An open drone arm is latched against a sprung stop, and the stop also tells a sensor that the latch is tight. Please design the sliding member.

Depths are from the mouth of its 12.7 mm bore. Disc springs, 12.5 mm outside and 6.2 mm inside, stand on a shoulder at 29.1 mm and are 19 mm long when assembled. A 3 mm dowel crosses the bore at 6 mm depth, 6 mm off its axis, and must keep the member in. Behind the shoulder an 8 mm hole leads to an inductive sensor at 33.2 mm, with a range of 1.5 mm.

Free, the member stands 1.9 mm out of the mouth. Latched, it is pressed in by 1.1 mm with 1.5 kN; it must be able to go flush. The sensor may see it only when latched. Rain and grit get in. 320 a year.

One turned piece does three jobs: it takes the arm's push, guides the springs and moves the sensor's target.

The head is 12.6 mm in diameter and 12 mm long, which leaves 0.1 mm of play in the bore. Its back sits on the springs. A 6 mm stem runs through them and 2 mm beyond. The overall length of 33 mm puts the stem's end 2.1 mm from the sensor when free and 1.0 mm when latched, on either side of the 1.5 mm range.

A neck, 8.6 mm in diameter and 5.2 mm long, takes the dowel. That allows 2.2 mm of travel, enough to go flush, and the neck's inner end stops the head at 1.9 mm out. At the neck 1.5 kN gives 26 MPa.

Stainless 420 resists rain, hardens against grit and is magnetic, so an inductive sensor sees it well. The 6 mm stem is narrower than the sensor's 8 mm face, which shortens the range, so the switching point is to be tested.

CAD program (CadQuery, mm):

```python
"""Stop plunger. The origin is on its face; the dowel lies in its neck, and its stem guides the disc springs."""

import cadquery as cq

STOP_TIP = 1.9
STOP_D = 12.6
STOP_HEAD = 12
STOP_STEM = 6
STOP_L = 33
DOWEL_D, STOP_DOWEL, STOP_NECK = 3, (-6, 35), (8.6, 5.2)


def turned(points):
    """Revolves (radius, z) about z."""
    return cq.Workplane("XZ").polyline(points).close().revolve(360, (0, 0, 0), (0, 1, 0))


NECK_END = STOP_DOWEL[0] - DOWEL_D / 2 - STOP_TIP

r, stem, neck, start = STOP_D / 2, STOP_STEM / 2, STOP_NECK[0] / 2, NECK_END + STOP_NECK[1]
plunger = turned([(0, 0), (r - 0.5, 0), (r, -0.5), (r, start), (neck, start), (neck, NECK_END), (r, NECK_END), (r, -STOP_HEAD), (stem, -STOP_HEAD),
                  (stem, 0.3 - STOP_L), (stem - 0.3, -STOP_L), (0, -STOP_L)])

result = plunger
```
